- Pivot on which one corner of a folding table half turns through 90° and hangs from a sliding shoe.
- Datum: the outer face of the half's side rail, measured along the pin; outward is plus.
- Side rail: steel box tube from −15 to 0 mm, which the pin passes through.
- Steel plate, 4 mm, screwed under the board: from −89.5 to −15.5 mm, its underside 7 mm above the pin's axis.
- Shoe: plastic boss with a 14.2 mm bore, open at +3.5 mm and closed at +39.8 mm. It is pushed on at assembly.
- Keeper: a 4 mm cross pin in the shoe at +20.5 mm, 8 mm off the axis. It must hold the shoe on the pin while the half turns.
- Load: 930 N across the pin, from a sitter at the net edge. The shoe is held up at +50.5 mm.
- 80,000 a year, indoors.

The pin is a cantilever out of the side rail. The shoe is held up 50.5 mm out, and I let the pin carry the whole moment: 930 x 50.5 / 269 mm³ = 175 MPa for 14 mm diameter.

One diameter runs the full 74 mm, so the pin can be cropped from bar, pointed on a header and have its groove rolled. C10C is soft enough for this and low enough in carbon to weld. Inside the rail, 24 mm of pin lies along the underside of the plate. Welds there and at the rail hold it at two places.

A groove runs all round, 4.2 mm wide and 11.5 mm across its root. The keeper lies in it and stops the shoe from coming off, but the pin can still turn. The tip tapers over 2 mm to find the bore. Powder coat follows the welding, with the bearing length masked.

The model, in CadQuery:

```python
"""Shoe pin. Welded through the side rail and on to its plate; the shoe's keeper lies in the groove.

Z runs outward from the pin's inner end; the side rail's outer face, the brief's datum, is at z = 39.5.
"""

import cadquery as cq

KEEPER_AT = (30, -8)
PIN_D = 14
PIN_IN = 720
PIN_L = 74
PIN_LEAD = 2
GROOVE_D = 11.5
GROOVE_W = 4.2
SIDE_Y = 810
GROOVE_AT = SIDE_Y - KEEPER_AT[0] - PIN_IN

r, root, low, high = PIN_D / 2, GROOVE_D / 2, GROOVE_AT - GROOVE_W / 2, GROOVE_AT + GROOVE_W / 2

# half section (r, z)
result = (
    cq.Workplane("XZ")
    .polyline([
        (0, 0), (r, 0), (r, low), (root, low), (root, high), (r, high),
        (r, PIN_L - PIN_LEAD), (r - PIN_LEAD / 2, PIN_L), (0, PIN_L),
    ])
    .close()
    .revolve(360, (0, 0, 0), (0, 1, 0))
)
```
